The toothed side of a drive belt has to be gripped so that a carriage can be pulled in both directions. This part lies on the teeth; a block on the belt's smooth back is its counterpart. The datum is the belt's middle, on its toothed face.

- Belt: AT5 profile, 5 mm pitch, 20 mm wide.
- Block: 34 mm long along the belt. Four M3 screws come through it at ±11 mm along the belt and ±13 mm across, and end 3 mm behind the datum.
- Rollers that carry the belt elsewhere pass 6 mm behind the datum.
- The rail's underside passes 18 mm above the belt's middle.
- Pull: 400 N peak, reversing, with no slip.
- No loose nuts, since the place is blind during assembly.
- Yearly need: 10.

Friction alone could creep under a reversing pull, so the plate engages the teeth. Seven ribs at 5 mm pitch fit within the block's 34 mm and share the load at 400 / 7 = 57 N each. Each rib is 1.3 mm wide, 1.2 mm high and as long as the belt is wide.

The plate is 3 mm thick, which leaves 3 mm to the passing rollers. It also has to be its own nut. Six turns of M3 thread in stainless steel 303 hold better than the same turns in aluminium, and the screws end flush with its back.

At 32 mm high it leaves 3 mm outside the screw centres and passes 2 mm under the rail. The ribs are milled with the blank on a carrier, and the second set-up faces the carrier away.

The model, in CadQuery:

```python
"""Clamp plate. Seven ribs lie between the teeth of the AT5 belt: 57 N each at the peak pull."""

import cadquery as cq

BELT_W = 20
BELT_PITCH = 5
CLAMP_W = 34
JAW_H = 32
JAW_T = 3
JAW_RIB = (1.3, 1.2)
JAW_RIBS = 7
JAW_SCREW = (11, 13)


def square(half):
    return [(x, y) for x in (-half, half) for y in (-half, half)]


JAW_SCREWS = [(x * JAW_SCREW[0], y * JAW_SCREW[1]) for x, y in square(1)]
RIB_XS = [BELT_PITCH * (k - (JAW_RIBS - 1) / 2) for k in range(JAW_RIBS)]

result = (
    cq.Workplane("XY")
    .rect(CLAMP_W, JAW_H)
    .extrude(-JAW_T)
    .pushPoints([(x, 0) for x in RIB_XS])
    .rect(JAW_RIB[0], BELT_W)
    .extrude(JAW_RIB[1])
    .pushPoints(JAW_SCREWS)
    .hole(3)
)
```
